- What it does: closes the connector box in a robot's base and carries all its supply connectors.
- Datum: centre of the box's opening, 420 × 200 mm, in a flat upright face 480 mm wide. A limit switch begins 122 mm above the centre; a drain plug sits 133 mm below it.
- Sockets enter from inside and have M4 threads in square flanges: three M58 (screws 56 mm apart, plug nuts 70 mm across), one 44 mm (44 mm apart), one M23 (28 mm apart). Also one M20 air union.
- Outside, under a round lid: a 100 × 60 mm battery board with holes 90 × 50 mm apart, its lead going in through a 14 mm grommet. The lid has a 124 mm bore, a 160 mm rim and four M4 screws on a 147 mm circle.
- Dust-tight on a gasket; plugs are pulled by hand.
- 300 a year.

Everything mounts on one flat face, so this is one laser-cut S235 plate, 456 × 240 mm. It laps the opening by 18 mm at the sides and 20 mm above and below, and its top edge stays 2 mm under the switch. Eight M6 screws round the rim press the gasket.

The cover is painted, lies on rubber and carries 200 V sockets, so plain screws would give it no sure earth: if a core came loose behind it, whoever pulls a plug could get a shock. So a 12 mm circle stays free of paint round each of the two M6 holes at the sockets' end, on the outside. An 11 mm toothed washer under each of those heads bites the bare steel, and the screws join the cover to the earthed base. These two go into clean threads without the threadlocker that the robot's other small screws get, since it can insulate them. The base's designer is asked to keep paint out of those two threads.

The plate is 5 mm thick, so the lid's M4 screws get seven turns of thread in the plate itself and need no nuts.

The three big sockets stand in a row at 85 mm pitch, which leaves 15 mm between their plug nuts. The signal socket, the air union and the small socket sit above them. The battery has the other end to itself, clear of the plugs. Its board stands on four pressed standoffs, and the lead's hole lies inside the lid's bore, so one lid seals both.

The model, in CadQuery:

```python
"""Base cover."""

import math
import cadquery as cq


def polar(radius, angle, centre=(0, 0)):
    return (centre[0] + radius * math.cos(math.radians(angle)), centre[1] + radius * math.sin(math.radians(angle)))


def bolt_circle(diameter, count, start=0, centre=(0, 0)):
    return [polar(diameter / 2, start + 360 * k / count, centre) for k in range(count)]


def corners(x, y, centre=(0, 0)):
    return [(centre[0] + i * x, centre[1] + j * y) for i, j in ((1, 1), (-1, 1), (-1, -1), (1, -1))]


CLEAR = {4: 4.5, 6: 6.6}  # ISO 273
COVER = (456, 240)
COVER_T = 5
COVER_SCREWS = corners(219, 80) + corners(80, 111)  # round the two at x = 219, a 12 mm circle outside stays free of paint, for the earth
# a connector in the cover: its place, thread and screw pitch
INLETS = {"Waist": ((160, -50), 58, 56),  # M58, 4 + 4 pins, 630 V 150 A, key 1
          "Lower arm": ((75, -50), 58, 56),  # M58, 4 + 4 pins, 630 V 150 A, key 2
          "Forearm": ((-10, -50), 58, 56),  # M58, 4 + 4 pins, 630 V 150 A, key 3
          "Signal": ((160, 35), 44, 44),  # shell 32, 52 pins, 250 V 5 A
          "Wrist": ((0, 35), 23, 28)}  # M23, 6 pins, 630 V 28 A
AIR_INLET = (85, 35)
BOARD_AT = (-128, 20)
BOARD_SCREWS = corners(45, 25, BOARD_AT)
LID_SCREWS = bolt_circle(147, 4, 45, BOARD_AT)
BOARD_LEAD, BOARD_LEAD_D = (0, -45), 14
SOCKET_SCREWS = [spot for at, d, pitch in INLETS.values() for spot in corners(pitch / 2, pitch / 2, at)]

cover = (
    cq.Workplane("XY")
    .box(*COVER, COVER_T, centered=(True, True, False))
    .edges("|Z").fillet(12)
    .faces(">Z").workplane(origin=(0, 0, 0))
    .pushPoints(COVER_SCREWS).hole(CLEAR[6])
    .pushPoints([AIR_INLET]).hole(20.5)
    .pushPoints([(BOARD_AT[0] + BOARD_LEAD[0], BOARD_AT[1] + BOARD_LEAD[1])]).hole(BOARD_LEAD_D)
)
for at, d, pitch in INLETS.values():
    cover = cover.pushPoints([at]).hole(d + 0.5)

cover = (
    cover
    .pushPoints(LID_SCREWS).hole(4)  # lid screws, M4
    .pushPoints(SOCKET_SCREWS).hole(CLEAR[4])  # socket screws
    .pushPoints(BOARD_SCREWS).hole(4.2)  # standoffs
)

result = cover
```
